Under a shopping cart's basket, a hinged rack for crates slopes forwards. Between its ends it needs a support, carried by two posts of the frame.

- The posts are 20 mm square and turned in by 9° each. On the line through their centres, their inner faces are 378.7 mm apart, closing by 0.32 mm for each millimetre forwards.
- The support lies on that line and is welded to both posts.
- Five rack wires rest on it, at the middle and at 56 and 112 mm to each side. Their undersides are 228 mm above the floor.
- When carts nest, the next cart's rack passes below, up to 201 mm above the floor.
- Worst load: a 25 kg crate standing right over the support, 50 N on each wire.
- Yearly need: 20,000, used outdoors.

A straight round bar is enough, so the only real choice is its thickness. With 50 N on each of five wires, the moment at the middle is 125 × 189 - 50 × (112 + 56) = 15.2 Nm. An 8 mm wire sees 302 MPa, below the 355 MPa yield of S355, the frame's steel. A 6 mm wire would see 716 MPa and bend for good.

At 8 mm its underside stays about 19 mm above the rack that passes below.

The wire is straightened and cut square to 377.5 mm. That is the distance between the posts at the wire's front edge, where they are closest, so it drops in without forcing. At the rear edge a wedge of about 1.3 mm stays open at each end, and the weld fills it. Mitred ends would fit closer, but they would need a second cut and could be fitted the wrong way round. Zinc plating follows with the whole frame.

CAD program (FreeCAD, mm):

```python
"""Post tie. The origin is the middle of the wire, 224 mm above the floor, on the line through the posts' centres."""

from math import cos, radians, tan

import FreeCAD as App
import Part
from FreeCAD import Vector

TUBE = 20
FRAME_HALF = 228
BASE_TAPER = 9
CRANK_X = 45  # from here forwards the frame's two side rails, which carry the posts, close in by BASE_TAPER each
POST_X = 225  # like CRANK_X, measured forwards from the rear castors' swivel axes, not from the origin
HEAVY = 8


def slope(angle):
    return tan(radians(angle))


def rail_y(x):
    return FRAME_HALF - max(x - CRANK_X, 0) * slope(BASE_TAPER)


POST_TIE = 2 * rail_y(POST_X + HEAVY / 2) - TUBE / cos(radians(BASE_TAPER))

half = Part.makeCylinder(HEAVY / 2, POST_TIE / 2, Vector(0, 0, 0), Vector(0, 1, 0))
result = half.fuse(half.mirror(Vector(0, 0, 0), Vector(0, 1, 0)))
Part.show(result)
```
